Two steel ballast bars hang on each side of an underwater vehicle, near the stern, and the crew takes them off when it carries a load. This part holds them on the frame's lower rail.

The rail is a 76.2 mm high 6061-T6 tube with a flat outer face. Measure from the part's lower edge, which lies 7 mm above the rail's underside, and from its middle.

Each bar is 230 mm long, 54 mm high, 38.1 mm thick and weighs 3.6 kg. They lie one above the other. M10 screws hold them at ±80 mm, 27 and 81 mm up, and reach 11.9 mm beyond the bars' back. A 15.9 mm wide aluminium guide stands at each end of the stack, from 116 to 131.9 mm out, and is welded to this part.

The load is both bars at 3 g, about 210 N. Seawater; four a year.

The load is small, so the screws settle the thickness. They reach 11.9 mm past the bars, and 12.7 mm plate gives them that length of thread, more than one diameter. Their tips also stop short of the rail. The bars can be changed from outside with nothing to hold behind.

6061 plate welds to the rail and takes the guides. It is a flat piece with four holes, so it is laser-cut, and the M10 threads are tapped afterwards.

The outline follows the stack. At 263.75 mm long it ends flush with the guides' outer faces, and at 108 mm high it backs both bars fully. It therefore stands about 39 mm above the rail, which is harmless at 210 N.

The model, in CadQuery:

```python
"""Stern ballast plate."""

import cadquery as cq

MID_PLATE = 12.7
BALLAST = (230, 38.1, 53.975)  # one bar
BALLAST_BOLT = 80
BALLAST_EDGE = 15.875
BALLAST_STACKS = {"Bow ballast plate": (165, 4), "Stern ballast plate": (2158, 2)}  # x, bars

bars = BALLAST_STACKS["Stern ballast plate"][1]

length, _, high = BALLAST
plate = (
    cq.Workplane("XY")
    .box(length + 2 * (BALLAST_EDGE + 1), bars * high, MID_PLATE, centered=(True, False, False))
    .faces(">Z")
    .workplane(centerOption="CenterOfBoundBox")
    .rarray(2 * BALLAST_BOLT, high, 2, bars)
    .hole(10)
)

result = plate
```
